- Supports the foot of a plastic wheel-arch liner from the end of a bumper beam.
- Datum: the beam's top face, at its centre line and its end. The beam is 40 mm wide steel tube.
- The liner's upright leg has its back 47 mm from the centre line, toward the wheel. It takes two M5 screws 40 mm above the datum, one 25 mm inboard of the beam's end and one 75 mm beyond it.
- The screws go in from the wheel side, with no access behind for a spanner.
- A body screw sits high above a point 75 mm beyond the beam's end and 25 mm from the centre line, toward the wheel. It must be reached from below.
- Thrown slush and ice must not collect.
- Forty needed a year.

An angle does this: a floor welded on the beam and an upright behind the liner. I laser-cut it from 2 mm S235 and make one bend.

The floor is 47 mm deep, so it bridges the gap and laps the beam by 20 mm. The part is 130 mm wide. That holds both screws, 100 mm apart, with 15 mm beyond each, although only the inboard 40 mm rests on the beam.

The upright is 55 mm high, 15 above the screws. Two 7 mm holes in it take closed M5 rivet nuts, because 2 mm sheet is too thin to tap and nobody can hold a nut behind it.

Two 18 mm holes go through the floor. The outer one lies straight below the body screw and lets a driver through; both drain slush from the corner. With its holes in mirrored pairs, the same piece serves left and right. It is tumbled, welded on and coated with the chassis.

CAD program (OpenSCAD, mm):

```openscad
// End liner stay. An angle that holds the foot of an arch liner; the holes in its floor drain it, and let a driver through to the body screw.
// The origin is on the beam's top face, 25 beyond its end and 47 from its centre line, toward the wheel; x runs along the beam, y away from the wheel and z up.

$fn = 96;

TUBE = 40;
LOW_Z = 150;
LOW_TOP = LOW_Z + TUBE / 2;
BEAM_Y = -350;
LINER_R = 300;
LINER_T = 3;
LINER_STAY_W = 130;
LINER_STAY_T = 2;
LINER_FOOT_X = 50;
LINER_FOOT_Z = 210;
RIB_SCREW_Y = -325;
RIVET_NUT_D = 7;
DRAIN_D = 18;
eps = 0.1;

LINER_BACK = LINER_R + LINER_T;
LINER_STAY_L = -BEAM_Y - LINER_BACK;
height = LINER_FOOT_Z - LOW_TOP;

// A rectangle from the origin, rounded at the origin only.
module rounded_corner(width, depth, radius) {
    hull() {
        translate([radius, radius]) circle(radius);
        polygon([[width, 0], [width, depth], [0, depth]]);
    }
}

// The section of a bent sheet, with its outer faces on the axes.
module folded(thickness, length, rise, radius) {
    difference() {
        rounded_corner(length, rise, radius + thickness);
        translate([thickness, thickness])
            rounded_corner(length - thickness + eps, rise - thickness + eps, radius);
    }
}

difference() {
    rotate([90, 0, 90])
        linear_extrude(LINER_STAY_W, center = true)
            folded(LINER_STAY_T, LINER_STAY_L, height + 15, LINER_STAY_T);

    for (x = [-LINER_FOOT_X, LINER_FOOT_X]) {
        // Rivet nut holes
        translate([x, -eps, height])
            rotate([-90, 0, 0])
                cylinder(d = RIVET_NUT_D, h = LINER_STAY_T + 2 * eps);

        // Drain and driver holes
        translate([x, -RIB_SCREW_Y - LINER_BACK, -eps])
            cylinder(d = DRAIN_D, h = LINER_STAY_T + 2 * eps);
    }
}
```
